For 200 robots a year, a pinion has to carry a servo motor's torque, 19.2 N m at peak and up to 3,750 rpm, into a gear of module 2 with 74 teeth at 97 mm centre distance. From the motor's flange, the 22 mm shaft has its shoulder at 7 mm, an 8 mm key from 12 to 47, and its end, with an M6 thread, at 50; the gear's teeth lie between 30 and 50. It runs in grease, in a pocket 54 mm across that ends at 62.

With 97 mm between centres and 74 teeth opposite, 23 teeth remain. The tip circle is then 50 mm, which leaves 2 mm in the pocket.

The teeth run from 27 to 51 mm, so they cover the gear's 20 mm face with 3 mm to spare on one side and 1 mm on the other. A plain collar, 36 mm across, fills the way back to the shaft's shoulder. The pinion ends 1 mm past the shaft, so a washer under an M6 screw clamps it against that shoulder, and the key only carries torque.

At the keyway's corners 5.6 mm of metal is left under the tooth roots. The tooth force is 19.2 / 0.023 = 835 N. The part is turned, broached and hobbed from 16MnCr5, case hardened against wear, and ground in the bore.

CAD program (build123d, mm):

```python
"""J1 pinion."""

import math
from typing import NamedTuple
from build123d import *

SQUEEZE = 0.23
MODULE = 2
PINION_TEETH = 23
BACKLASH = 0.12


def level(z, x=0, y=0, up=1):
    """A plane square to Z, facing up or down."""
    return Plane((x, y, z), (1, 0, 0), (0, 0, up))


def polar(r, angle):
    return r * math.cos(math.radians(angle)), r * math.sin(math.radians(angle))


def ring(d, count, start=0):
    return [polar(d / 2, start + 360 * k / count) for k in range(count)]


def corners(dx, dy, x=0, y=0):
    return [(x + i * dx / 2, y + j * dy / 2) for i, j in ((1, 1), (-1, 1), (-1, -1), (1, -1))]


def spun(profile, plane=Plane.XY):
    """The solid that a profile of (radius, height) points sweeps about the plane's normal. A third number is a fillet's radius."""
    face = Face(Wire.make_polygon([(p[0], 0, p[1]) for p in profile]))
    for r, z, radius in (p for p in profile if len(p) > 2):
        face = face.fillet_2d(radius, [min(face.vertices(), key=lambda v: math.hypot(v.X - r, v.Z - z))])
    return Solid.revolve(face, 360, Axis.Z).moved(plane.location)


def turn(profile, plane=Plane.XY, mode=Mode.ADD):
    """Revolves a profile in the part that is being built."""
    add(spun(profile, plane), mode=mode)


def sleeve(d, bore, z0, z1, edge=0.0):
    """The profile of a disc or ring, with its outer edges chamfered."""
    outer = [(d / 2 - edge, z0), (d / 2, z0 + edge), (d / 2, z1 - edge), (d / 2 - edge, z1)] if edge else [(d / 2, z0), (d / 2, z1)]
    return [(bore / 2, z0), *outer, (bore / 2, z1)]


def slab(outline, plane, height, radius=0.0, draft=0.0):
    """A prism on the plane, from corner points; a third number, or radius, rounds a corner."""
    face = Face(Wire.make_polygon([(p[0], p[1], 0) for p in outline]))
    for x, y, r in ((*p, radius)[:3] for p in outline):
        if r:
            face = face.fillet_2d(r, [min(face.vertices(), key=lambda v: math.hypot(v.X - x, v.Y - y))])
    face = face if face.normal_at().Z * height > 0 else -face
    way = (0, 0, height)
    return (Solid.extrude_taper(face, way, draft) if draft else Solid.extrude(face, way)).moved(plane.location)


def block(x, y, z, radius=0.0, mode=Mode.ADD):
    """A box between two values of each coordinate, its upright edges rounded, in the part that is being built."""
    add(slab(corners(x[1] - x[0], y[1] - y[0], sum(x) / 2, sum(y) / 2), level(z[0]), z[1] - z[0], radius), mode=mode)


def rod(d, length, plane=Plane.XY, mode=Mode.ADD, edge=0.0):
    """A cylinder that stands on the plane, in the part that is being built."""
    turn(sleeve(d, 0, 0, length, edge), plane, mode)


def gear_outline(teeth, z):
    """Involute teeth of 20 degrees, the first on +X."""
    pitch = MODULE * teeth / 2
    base, root, tip = pitch * math.cos(math.radians(20)), pitch - 1.25 * MODULE, pitch + MODULE
    involute = lambda r: math.tan(a := math.acos(min(base / r, 1))) - a
    half = lambda r: math.degrees((math.pi * MODULE / 2 - BACKLASH) / (2 * pitch) + involute(pitch) - involute(r))
    edges, low = [], max(root, base)
    for k in range(teeth):
        at = lambda r, side, k=k: (*polar(r, 360 * k / teeth + side * half(r)), z)
        for side in (-1, 1):
            edges.append(Edge.make_three_point_arc(*(at(r, side) for r in (low, (low + tip) / 2, tip))))
            edges += [Edge.make_line(at(root, side), at(low, side))] if low > root else []
        edges.append(Edge.make_three_point_arc(at(tip, -1), at(tip, 0), at(tip, 1)))
        edges.append(Edge.make_three_point_arc(at(root, 1), (*polar(root, 360 * (k + 0.5) / teeth), z), at(root, -1, k + 1)))
    return Face(Wire(edges))


class ORing(NamedTuple):
    """It lies under the plane in a groove of the face; or, with a spigot's diameter."""
    bore: float
    cord: float
    plane: Plane
    spigot: float = 0

    @property
    def place(self):
        return self.plane.offset(0 if self.spigot else (SQUEEZE - 1) * self.cord / 2).location


class Servo(NamedTuple):
    name: str
    frame: float
    pilot: float
    pilot_h: float
    circle: float
    screw: int
    flange: float
    shaft: float
    shaft_l: float
    key: float
    ends: tuple  # of the stator, the brake and the encoder, behind the flange's face
    socket: tuple  # diameter and height
    grams: float
    seal: ORing = None  # in its flange, where it closes a grease chamber

    @property
    def spots(self):
        return ring(self.circle, 4 if self.frame > 40 else 2, 45)

    @property
    def power(self):
        return self.frame / 8, self.frame / 2 + self.socket[1] / 2, -(self.ends[0] + self.ends[1]) / 2

    @property
    def signal(self):
        return -self.frame / 8, self.frame / 2 + 0.35 * self.socket[1], -(self.ends[1] + self.ends[2]) / 2


BRAKED = "with shaft seal, 24 V brake and 17-bit multi-turn encoder"
SERVO_130 = Servo(f"AC servo motor, 130 frame, 220 V 2 kW, 6.4 N m, 4500 rpm, {BRAKED}", 130, 110, 6, 145, 8, 12, 22, 50, 8, (98, 135, 165), (26, 22), 8200, ORing(112, 3, level(0)))
KEY_OUT, KEY_PLAY = 0.4, 0.2  # of its width, a DIN 6885 key stands out of its shaft; and the room over it in the hub


def key_top(m):
    return m.shaft / 2 + KEY_OUT * m.key


def keyed_bore(m, z0, z1):
    """Bores the part that is being built for a motor's keyed shaft."""
    rod(m.shaft, z1 - z0, level(z0), Mode.SUBTRACT)
    block((0, key_top(m) + KEY_PLAY), (-m.key / 2, m.key / 2), (z0, z1), mode=Mode.SUBTRACT)


PINION_Z = (SERVO_130.pilot_h + 1, 27, SERVO_130.shaft_l + 1)
PINION_BLANK = [(SERVO_130.shaft / 2, PINION_Z[0]), (17.5, PINION_Z[0]), (18, PINION_Z[0] + 0.5), (18, PINION_Z[1]), *sleeve(MODULE * (PINION_TEETH + 2), SERVO_130.shaft, *PINION_Z[1:], 0.5)[1:]]


def cut_teeth(teeth, z0, z1):
    blank = Face(Wire.make_circle(MODULE * teeth, level(z0)), [gear_outline(teeth, z0).outer_wire()])
    extrude(blank, z1 - z0, dir=(0, 0, 1), mode=Mode.SUBTRACT)


with BuildPart() as pinion:
    turn(PINION_BLANK)
    cut_teeth(PINION_TEETH, *PINION_Z[1:])
    keyed_bore(SERVO_130, PINION_Z[0], PINION_Z[2])

result = pinion.part
```
